- Covers the belt where it runs onto the end pulley. It comes off by hand for belt changes.
- Datum: floor of its seat in the housing, the housing's inner face, the centre plane.
- Seat: 105 long, 80 wide and straight for 45, then drawn in by flanks of 80 mm radius to a nose of 30 mm radius; walls 14 high at the inner face. Grooves 1.5 deep, from 1.25 to 4.25 up: one in each side, centred 30 from the inner face, 18.5 long at the wall and 8 at full depth, and one round the nose, at full depth over 48°.
- Belt: 50 wide, its back 3.1 up, entering at the inner face between fixed ridges 52 apart, 4 high beside it and sloping to 0.5 at ±39.5.
- Pulley flanges rise to 3.5, their rims 27.3 to 28.8 off centre, 66 from the inner face.
- A load plate may pass 37 up.
- IP40: gaps of 1 mm at most. Knocks, dust, grease.
- 1,600 a year.

Screws would get lost on site, so the cap snaps in. A hook 24° wide goes into the nose's groove first. Then two barbs, standing 0.6 mm past the seat's wall, click into the side grooves. Each is 8 mm wide and sits on a spring arm 10 mm wide, freed by two slits 12.5 mm high. A 45° ramp on the barb draws the cap down, and lets go when the front edge is lifted.

Acetal springs back after many such bends and shrugs off grease. Walls are 2.2 mm with 1° of draft, the thin ones behind the front 1.2 mm with 0.5°, and hook and barbs are shaped so that the mould needs no slides.

The front stands against the ends of the ridges and arches over the belt, 7 mm up in the middle. That alone would leave a wide gap, so behind it stand two cheeks and a wiper, 0.8 mm above the belt's back. The dome rises to 24 mm, well under the load plate. Small steps in the rim clear the pulley's flanges.

The part in CadQuery (millimetres):

```python
"""Cap. The nose is hooked in first; then the barbs snap in, and the apron stands against the ends of the ridges.

X runs from the housing's inner face to the nose, Y from the centre plane. Z counts from the underside of the whole axis: the seat's floor is at 71.
"""

import math
import cadquery as cq

CHANNEL_W = 52  # the belt closes this slot
PITCH, TEETH = 8, 26
BELT_T = 5.6
TOOTH_H = 3.4
CORD_DEPTH = 0.69
PITCH_R = PITCH * TEETH / math.tau
PULLEY_R = PITCH_R - CORD_DEPTH
AXLE_Z = 39.5
BELT_LAND_Z = AXLE_Z + PULLEY_R
BELT_BACK_Z = BELT_LAND_Z + BELT_T - TOOTH_H
HOUSING_H = 85
LEAD_IN = 0.3
CAP_L, CAP_W, CAP_NOSE_R, CAP_FLANK_R = 105, 80, 30, 80
CAP_FOOT_Z, CAP_CROWN_Z, CAP_ARCH_Z = 71, 95, 78
CAP_CROSS_R, CAP_SPINE_R = 100, 150
CAP_WALL, CAP_PLAY, DRAFT = 2.2, 0.2, 1
CAP_STRAIGHT = CAP_L - CAP_NOSE_R - math.sqrt((CAP_FLANK_R - CAP_NOSE_R) ** 2 - (CAP_FLANK_R - CAP_W / 2) ** 2)
CATCH_U, CATCH_L, CATCH_OUT, CATCH_IN = 30, 8, 0.6, 1  # barb on each side: its crest and its foot, from the seat's wall
CATCH_SLIT, CATCH_ARM, CATCH_CREST, CATCH_PRELOAD = 2, 12.5, 3.6, 0.15
NOTCH_H = 3
NOTCH_TOP = CAP_FOOT_Z + CATCH_CREST + 0.2 + CATCH_OUT - CATCH_PRELOAD
HOOK_ANGLE, HOOK_OUT, HOOK_PLAY = 24, 1.2, 0.05  # holds the nose down
HOOD_L, HOOD_T, HOOD_GAP, HOOD_DRAFT = 11, 1.2, 0.8, 0.5  # closes the arch round the belt
FLANGE_NOTCH_U, FLANGE_NOTCH_H = (72, 91), 3  # the rim clears the pulley's flanges
SIDES = (-1, 1)


def both_halves(half):
    """A closed outline from the corners of its right half."""
    return [*half, *[(-a, b) for a, b in reversed(half) if a]]


def nose_corner(inset=0):
    """(u, y) where the cap's flank runs into its nose."""
    nose, centre = CAP_NOSE_R - inset, CAP_L - CAP_NOSE_R
    angle = math.atan2(CAP_FLANK_R - CAP_W / 2, centre - CAP_STRAIGHT)
    return centre + nose * math.cos(angle), nose * math.sin(angle)


def tongue(z, inset=0, front=0):
    """The cap's outline at height z: straight sides, flanks and a round nose, drawn in by inset."""
    half, nose, (u, y) = CAP_W / 2 - inset, CAP_NOSE_R - inset, nose_corner(inset)
    return (
        cq.Workplane("XY", origin=(0, 0, z))
        .moveTo(CAP_STRAIGHT, half)
        .lineTo(front, half)
        .lineTo(front, -half)
        .lineTo(CAP_STRAIGHT, -half)
        .radiusArc((u, -y), inset - CAP_FLANK_R)
        .radiusArc((u, y), -nose)
        .radiusArc((CAP_STRAIGHT, half), inset - CAP_FLANK_R)
        .close()
        .val()
    )


def cap_body(wall=0):
    """The solid cap, or with wall the room inside it: a drafted tongue under a dome that falls toward the nose."""
    inset, height = CAP_PLAY + wall, CAP_CROWN_Z + 1 - CAP_FOOT_Z
    lean = height * math.tan(math.radians(DRAFT))
    half, base = CAP_W / 2 + 5, CAP_CROWN_Z - height - 5
    shoulder = CAP_CROWN_Z - CAP_CROSS_R + math.sqrt((CAP_CROSS_R - wall) ** 2 - half**2)
    vault = (
        cq.Workplane("YZ", origin=(CAP_STRAIGHT, 0, 0))
        .moveTo(-half, base)
        .lineTo(half, base)
        .lineTo(half, shoulder)
        .threePointArc((0, CAP_CROWN_Z - wall), (-half, shoulder))
        .close()
    )
    straight = vault.extrude(-(CAP_STRAIGHT + 1))
    spine_z = CAP_CROWN_Z - CAP_SPINE_R
    falling = vault.toPending().revolve(32, (0, spine_z), (1, spine_z))
    plug = cq.Solid.makeLoft(
        [tongue(CAP_FOOT_Z, inset, inset), tongue(CAP_FOOT_Z + height, inset + lean, inset + lean)], True
    )
    body = straight.union(falling).intersect(cq.Workplane(obj=plug))
    if wall:
        body = (
            body.faces()
            .filter(lambda f: abs(f.normalAt().z) < 0.1)
            .edges()
            .filter(lambda e: e.BoundingBox().zmin > CAP_FOOT_Z + 1)
            .fillet(wall / 3)
        )
    return body


def barb_section(j):
    """A barb in (y, z). Its lead-in of 25 degrees starts well inside the seat; its ramp of 45 degrees draws the cap down, and lets go when the apron is lifted."""
    seat, crest = CAP_W / 2, CAP_FOOT_Z + CATCH_CREST
    root, tip = seat - CATCH_IN, seat + CATCH_OUT
    corners = ((root, CAP_FOOT_Z), (tip, crest - 0.2), (tip, crest + 0.2), (root, crest + 0.2 + tip - root))
    return [(j * y, z) for y, z in corners]


def hook_section():
    """The hook under the nose in (radius, z), about the nose's centre."""
    wall, tip, top = CAP_NOSE_R - CAP_PLAY, CAP_NOSE_R + HOOK_OUT, NOTCH_TOP - HOOK_PLAY
    return [(wall - 1, CAP_FOOT_Z), (wall, CAP_FOOT_Z), (CAP_NOSE_R - HOOK_PLAY, top - NOTCH_H + 0.5), (tip, top - 1),
            (tip, top - LEAD_IN), (tip - LEAD_IN, top), (wall - 1, top)]


def hood():
    """Two cheeks and a wiper behind the apron, which stand as close to the belt as the ridges do."""
    height = CAP_CROWN_Z - CAP_FOOT_Z
    slope = math.tan(math.radians(HOOD_DRAFT))
    lean = height * slope

    def block(foot, crown):
        return (
            cq.Workplane("XY", origin=(0, 0, CAP_FOOT_Z))
            .rect(2 * (HOOD_L + foot), CHANNEL_W + 2 * foot)
            .workplane(offset=height)
            .rect(2 * (HOOD_L + crown), CHANNEL_W + 2 * crown)
            .loft()
        )

    gate_top = BELT_BACK_Z + HOOD_GAP
    gate = both_halves([(CHANNEL_W / 2, CAP_FOOT_Z), (CHANNEL_W / 2 - (gate_top - CAP_FOOT_Z) * slope, gate_top)])
    return (
        block(HOOD_T, HOOD_T + lean)
        .cut(block(0, -lean))
        .cut(cq.Workplane("YZ").polyline(gate).close().extrude(2 * HOOD_L))
    )


cap = cap_body().cut(cap_body(CAP_WALL).cut(hood()))
roots = cq.selectors.BoxSelector(
    (HOOD_L - HOOD_T, -CAP_W, HOUSING_H), (HOOD_L + 2 * HOOD_T, CAP_W, CAP_CROWN_Z)
)
cap = cap.edges(roots).fillet(HOOD_T / 2)

span = CAP_W / 2 - CAP_WALL - 0.5
arch = (
    cq.Workplane("YZ")
    .moveTo(span, CAP_FOOT_Z)
    .threePointArc((0, CAP_ARCH_Z), (-span, CAP_FOOT_Z))
    .close()
    .extrude(2 * CAP_WALL)
)
cap = cap.cut(arch)

# Two slits in each side free a spring arm with a barb
lean = CATCH_ARM * math.tan(math.radians(DRAFT))
half = CATCH_SLIT / 2
slit = both_halves([(half + lean, 0), (half, CATCH_ARM)])
for i in SIDES:
    u = CATCH_U + i * (CATCH_L / 2 + CATCH_SLIT)
    cap = cap.cut(
        cq.Workplane("XZ", origin=(u, 0, CAP_FOOT_Z)).polyline(slit).close().extrude(CAP_W, both=True)
    )

# Over the pulley's flanges the rim steps up
front, back = FLANGE_NOTCH_U
cap = cap.cut(
    cq.Workplane("XZ", origin=(0, 0, CAP_FOOT_Z))
    .polyline([(front - 1, 0), (back + 1, 0), (back, FLANGE_NOTCH_H), (front, FLANGE_NOTCH_H)])
    .close()
    .extrude(CAP_W, both=True)
)

for j in SIDES:
    foot = [(CAP_W / 2 - CATCH_IN, CAP_FOOT_Z), (CAP_W / 2 + CATCH_OUT, CAP_FOOT_Z), (CAP_W / 2 + CATCH_OUT, CAP_FOOT_Z + CATCH_CREST - 0.2)]
    relief = (
        cq.Workplane("YZ", origin=(CATCH_U, 0, 0))
        .polyline([(j * y, z) for y, z in foot])
        .close()
        .extrude(CATCH_L / 2 + CATCH_SLIT, both=True)
    )
    barb = (
        cq.Workplane("YZ", origin=(CATCH_U, 0, 0))
        .polyline(barb_section(j))
        .close()
        .extrude(CATCH_L / 2, both=True)
    )
    cap = cap.cut(relief).union(barb)

nose = CAP_L - CAP_NOSE_R
hook = (
    cq.Workplane("XZ", origin=(nose, 0, 0))
    .polyline(hook_section())
    .close()
    .revolve(HOOK_ANGLE, (0, 0), (0, 1))
    .rotate((nose, 0, 0), (nose, 0, 1), -HOOK_ANGLE / 2)
)
cap = cap.union(hook)

result = cap
```
